- This shaft carries the worm that closes a robot finger's link, and the breakaway clutch that drives it.
- Datum: the motor's front face; distances run along the shaft.
- Clutch gear: 3 mm thick, at 2.6 to 5.6 mm, with a right-hand M3 internal thread. It screws tight against disc springs, and must be able to back off four turns toward the motor.
- Springs: three discs in series, each 0.3 mm thick, 6 mm outside, 3.2 mm bore, together 1.3 mm high, at 5.6 to 6.9 mm. They need a face to push on.
- Plain bushes of 3.03 mm bore at 8.0 to 11.0 and 24.5 to 27.5 mm; between them a 3 mm bore thrust bearing and a worm of 2.98 mm bore.
- Room round gear and springs: a 7.2 mm bore.
- Peak torque: 0.16 N m.
- 24 a year.

Everything from the bushes outward has a 3 mm bore, so the shaft is 3 mm across along that length, and the worm presses on with 0.02 mm of interference. It ends flush with the outer bush.

The clutch end carries an M3 thread, full from 0.5 to 6.1 mm. It has to run on under the springs: pressed flat they are 3 × 0.3 = 0.9 mm high, and the gear's face then stands at 6.0 mm. The last 0.8 mm before the collar is for a short run-out. From the gear's place at 2.6 mm, 2.1 mm remains for backing off, which at 0.5 mm pitch is 4.2 turns.

The springs need an abutment, and a loose ring would need fixing of its own. I turn a collar from the solid instead, 6 mm across like the springs and 0.9 mm thick. It stops 0.2 mm short of the bush, so it does not rub.

Torsion in the thread's 2.4 mm core is 16 × 160/(π × 2.4³) = 59 N/mm², easy for stainless 303. The shaft is turned and threaded in one bar job.

The model, in build123d:

```python
"""Clutch shaft. z runs along it, away from the motor, whose front face is at z = 31.5."""

from typing import NamedTuple
from build123d import *

MESH_Y = (32, 36.9)
CLUTCH_Y = (34.1, 37.1)
CLUTCH_SPRINGS = 1.3
BUSH_Y = (39.5, 56)
BUSH_L = 3
BREAK = 0.3


class Tread(NamedTuple):
    """A turned step that carries a cable close to its edge, which therefore gets no chamfer."""
    d: float
    end: float


TURNED = []


def contour(start, steps, inside):
    """(radius, z) along steps of (diameter, z where it ends), or (diameter, z, end diameter) for a cone, with the outer corners broken."""
    points, z = [], start
    for k, (d, end, *cone) in enumerate(steps):
        first, last, way = d / 2, (cone[0] if cone else d) / 2, 1 if inside else -1
        before = steps[k - 1][-1 if len(steps[k - 1]) > 2 else 0] / 2 if k else first + way * 9
        after = steps[k + 1][0] / 2 if k + 1 < len(steps) else last + way * 9
        edge = BREAK if end - z > 3 * BREAK and d and not isinstance(steps[k], Tread) else 0
        points += [(first + way * edge, z), (first, z + edge)] if edge and (before - first) * way > edge + 0.1 else [(first, z)]
        points += [(last, end - edge), (last + way * edge, end)] if edge and (after - last) * way > edge + 0.1 else [(last, end)]
        z = end
    return [p for k, p in enumerate(points) if not k or p != points[k - 1]]


def blank(start, outside, bore=None):
    """Notes the outer and inner contour that the lathe leaves."""
    TURNED.append((contour(start, outside, False), contour(start, bore or [(0, outside[-1][1])], True)))
    return TURNED[-1]


def turn(start, outside, bore=None):
    """A body of revolution about z from its outer steps and its bore's."""
    outer, inner = blank(start, outside, bore)
    with BuildSketch(Plane.XZ) as section:
        Polygon(*outer, *inner[::-1], align=None)
    revolve(section.sketch, Axis.Z)


with BuildPart() as shaft:
    turn(MESH_Y[0], [(3, CLUTCH_Y[1] + CLUTCH_SPRINGS), (6, BUSH_Y[0] - 0.2), (3, BUSH_Y[1] + BUSH_L)])

result = shaft.part
```
